Drinks that run through a seam in a robot's lid fall into a gutter, and this seal keeps them from splashing over its inner edge onto circuit boards. It lies on a flat ledge and is pressed from above by the lid, which screws down onto stops and leaves a gap of 3.3 mm. All curves share one centre, 695 mm ahead of the robot's axis: the gutter's lip ends at radius 548.3, and the round screw stops begin at radius 557. At both ends the seal must close against the lid's side wall, 229.3 mm from the robot's axis. The lid comes off for service, so the seal must recover; each robot has two, which makes 2,000 a year.

A seal that is opened and closed again, over a gap set by stops, calls for soft closed-cell foam: it takes up no water and needs little force. It is 5 mm thick, so the 3.3 mm gap squeezes it by 1.7 mm, or 34%.

Straight tape would follow this gentle curve, as its edges stretch or shorten by only 0.6%, but it has to be trimmed by hand at both ends, aslant to suit the side wall. Cut flat on a steel-rule die, the strip comes with its curve and both ends finished, about 320 mm long, and the tool is cheap.

The strip runs from radius 548.5 to 555.5. That is 7 mm wide, just behind the gutter's lip and 1.5 mm short of the screw stops, so it is not caught under the lid's seats. Its ends follow a radius of 230 mm about the robot's axis, so that the soft foam presses 0.7 mm into the side wall. Ends at 229.1 mm would stop 0.2 mm short of the wall; a spill could creep past there, and the squeeze from above can't be relied on to close the gap. Its adhesive back holds it on the ledge when the lid is lifted.

CAD program (CadQuery, mm):

```python
"""Drum seal. Lies behind the gutter's lip from wall to wall, and keeps spills from the boards."""

import cadquery as cq

RIB_T = 1.3
BODY_R = 232  # nominal radius of the lid's outside, about the robot's axis
DRUM_T = 3.2
DRUM_SEAM_X, DRUM_SEAM_R = 160, 535  # the lid's seam: where it crosses the robot's middle line, and the radius of its arc
GUTTER_W = 12
SEAL_W = 7
SEAL_T = 5
SEAM_CENTRE = (DRUM_SEAM_X + DRUM_SEAM_R, 0)

inner = DRUM_SEAM_R + GUTTER_W + RIB_T + 0.2
body = cq.Workplane("XY").circle(BODY_R - DRUM_T + 1.2).extrude(SEAL_T)  # the soft ends press 0.7 into the lid's side wall

result = (
    cq.Workplane("XY")
    .center(*SEAM_CENTRE)
    .circle(inner + SEAL_W)
    .circle(inner)
    .extrude(SEAL_T)
    .intersect(body)
)
```
